We steer each drive wheel through a gear clamped between the wheel's yoke and the inner ring of a slewing bearing. Datum: the steering axis, at the yoke's top face.

- The inner ring's face lies 25 mm above; its bore is 115 mm. The outer ring, from radius 89 mm outward, ends at the same level and stands still.
- Eight M8 screws pass from the yoke into the ring, on a 139 mm circle at 15, 45, 135, 165, 195, 225, 315 and 345°. Two 8 mm dowels locate the yoke on that circle at 0 and 180°.
- A cable drum of 98 mm passes through the middle.
- The pinion has 18 teeth, module 3, 20°, and stands 162 mm away, from 1 to 37 mm above the datum.

Torque is 450 N·m, 900 at peak, over ±95°. The wheel's 18 kN passes through the gear. 60 a year.

Centres of 162 mm with an 18-tooth pinion of module 3 call for 90 teeth, on a pitch circle of 270 mm. At peak a tooth carries 900/0.135 = 6.7 kN. Over 21 mm of shared width that bends it with about 240 MPa, which quenched and tempered 42CrMo4 bears without hardening after cutting.

The toothed rim is 22 mm thick. A boss of 160 mm diameter rises 3 mm more and meets only the inner ring, so the teeth pass 3 mm clear of the fixed outer one. A pilot of 114.96 mm enters the ring's bore and centres the gear, since the screws in their 9 mm holes can't. The 100 mm bore lets the drum through.

Teeth are thinned by 0.15 mm for backlash. The blank is turned, drilled and reamed, then hobbed.

The part in CadQuery (millimetres):

```python
"""Steering gear."""

import math
import cadquery as cq

CHEEK_Y = 72
MODULE = 3
GEAR_TEETH = 90
BACKLASH = 0.15
GEAR_W = 22
GEAR_BOSS = 3
GEAR_BORE = 100
RING_BORE = 115
RING_PCD = (139, 217)
RING_HOLES = 12
CLEAR = {3: 3.4, 4: 4.5, 5: 5.5, 6: 6.6, 8: 9, 10: 11, 12: 13.5, 16: 17.5, 20: 22}


def polar(d, count, start=0):
    return [(d / 2 * math.cos(a), d / 2 * math.sin(a)) for a in (math.radians(start + k * 360 / count) for k in range(count))]


RING_INNER = polar(RING_PCD[0], RING_HOLES, 15)
YOKE_HOLES, YOKE_DOWELS = [(x, y) for x, y in RING_INNER if abs(y) < CHEEK_Y - 15], polar(RING_PCD[0], 2)  # the four threads over the cheeks stay empty


def gear_outline(teeth):
    """Involute teeth of 20 degrees, the first on +x."""
    pitch_r = MODULE * teeth / 2
    base, root, tip = pitch_r * math.cos(math.radians(20)), pitch_r - 1.25 * MODULE, pitch_r + MODULE
    middle_r = root + 0.45 * (tip - root)
    step = 2 * math.pi / teeth

    def involute(r):
        return math.tan(math.acos(base / r)) - math.acos(base / r)

    def half(r):
        return (math.pi * MODULE / 2 - BACKLASH) / (2 * pitch_r) + involute(pitch_r) - involute(r)

    def at(r, a):
        return (r * math.cos(a), r * math.sin(a))

    profile = cq.Workplane("XY").moveTo(*at(root, -half(root)))
    for middle in (k * step for k in range(teeth)):
        profile = (
            profile
            .threePointArc(at(middle_r, middle - half(middle_r)), at(tip, middle - half(tip)))
            .threePointArc(at(tip, middle), at(tip, middle + half(tip)))
            .threePointArc(at(middle_r, middle + half(middle_r)), at(root, middle + half(root)))
            .threePointArc(at(root, middle + step / 2), at(root, middle + step - half(root)))
        )
    return profile.close()


def make_steering_gear():
    seat = GEAR_W + GEAR_BOSS
    pilot = RING_BORE / 2 - 0.02
    boss = cq.Workplane("XY").circle(80).extrude(seat)
    spigot = cq.Workplane("XY").circle(pilot).extrude(seat + 5).faces(">Z").edges().chamfer(1)
    bore = cq.Workplane("XY").circle(GEAR_BORE / 2).extrude(seat + 5)
    holes = cq.Workplane("XY").pushPoints(YOKE_HOLES).circle(CLEAR[8] / 2).extrude(seat)
    dowels = cq.Workplane("XY").pushPoints(YOKE_DOWELS).circle(8 / 2).extrude(seat)
    return (
        gear_outline(GEAR_TEETH)
        .extrude(GEAR_W)
        .union(boss)
        .union(spigot)
        .cut(bore)
        .cut(holes)
        .cut(dowels)
    )


result = make_steering_gear()
```
